Each robot shows its state by light at four rounded corners, and we need the 800 lenses a year that spread it evenly. A lens sits behind a steel wall 29 mm high, whose inside has a 56.5 mm corner radius. The window in that wall is 22 mm high from the ledge it stands on. It runs round the bend and on along the straights, 62.5 mm past the bend on one side and 69 on the other.

An LED strip 12 mm high stands on the same ledge, its face 5 mm inside the wall. Left and right corners mirror each other. The lens sees indoor light, cleaner and the odd knock.

Opal acrylic scatters the LEDs' separate points and takes a clean laser edge. The lens is a plain 3 mm strip, cut flat and bent hot to one radius, so it needs no mould.

It is as high as the wall, 29 mm. It stands on the ledge and, with the window lowered to 10 mm as asked below, laps the steel above it by 19 mm; at each end it runs 10 mm past the opening. That border takes the adhesive and hides the edges.

The outside radius is 56.4 mm, 0.1 inside the steel. At 3 mm thick the lens leaves 1.9 mm to the LED strip.

A 22 mm window can't be lit evenly. The strip ends 10 mm below its top, and from 1.9 mm away it sends the lens there under 1% of the direct light that it gives at its own middle. So the steel wall's designer is asked to bring the window down from 22 to 10 mm, where all of it lies in front of the strip; the lens fits either height. Direct light goes with the sines of the angles to the strip's upper and lower edges: 0.73 + 0.98 = 1.71 at the lowered top, against 2 x 0.95 = 1.90 at the strip's middle, which is 90%. Right at the ledge it is about half, and the white ledge throws back part of the rest. So small a gap also blends the LEDs' points only if they lie close together, so try one lens on the lit strip first.

The straight ends differ in length, but the strip has no top or bottom. Turned over, the same piece fits the mirrored corner, so one part serves all four.

CAD program (CadQuery, mm):

```python
"""Corner lens. The bend's axis is z, and z = 0 lies at half the lens's height, 14.5 mm above the ledge."""

import math

import cadquery as cq

T_SKIN = 1.52
SHELL_L = 791
SHELL_W = 556
SHELL_R = 68
LEDGE_Z = 277
NECK_IN = 10
NECK_TOP = 306
LENS_FROM = (265, 141)
LENS_T = 3
LENS_LAP = 10


def corner_band(inset, t):
    """A band round the front left corner of the plan, a little longer than the lamp window."""
    r_out = SHELL_R - inset
    r_in = r_out - t
    x_end = LENS_FROM[0] - LENS_LAP + SHELL_R - SHELL_L / 2
    y_end = LENS_FROM[1] - LENS_LAP + SHELL_R - SHELL_W / 2
    c = math.sqrt(0.5)
    return (
        cq.Workplane("XY")
        .moveTo(x_end, r_out)
        .lineTo(0, r_out)
        .threePointArc((r_out * c, r_out * c), (r_out, 0))
        .lineTo(r_out, y_end)
        .lineTo(r_in, y_end)
        .lineTo(r_in, 0)
        .threePointArc((r_in * c, r_in * c), (0, r_in))
        .lineTo(x_end, r_in)
        .close()
    )


lens = corner_band(NECK_IN + T_SKIN + 0.1, LENS_T).extrude((NECK_TOP - LEDGE_Z) / 2, both=True)

result = lens
```
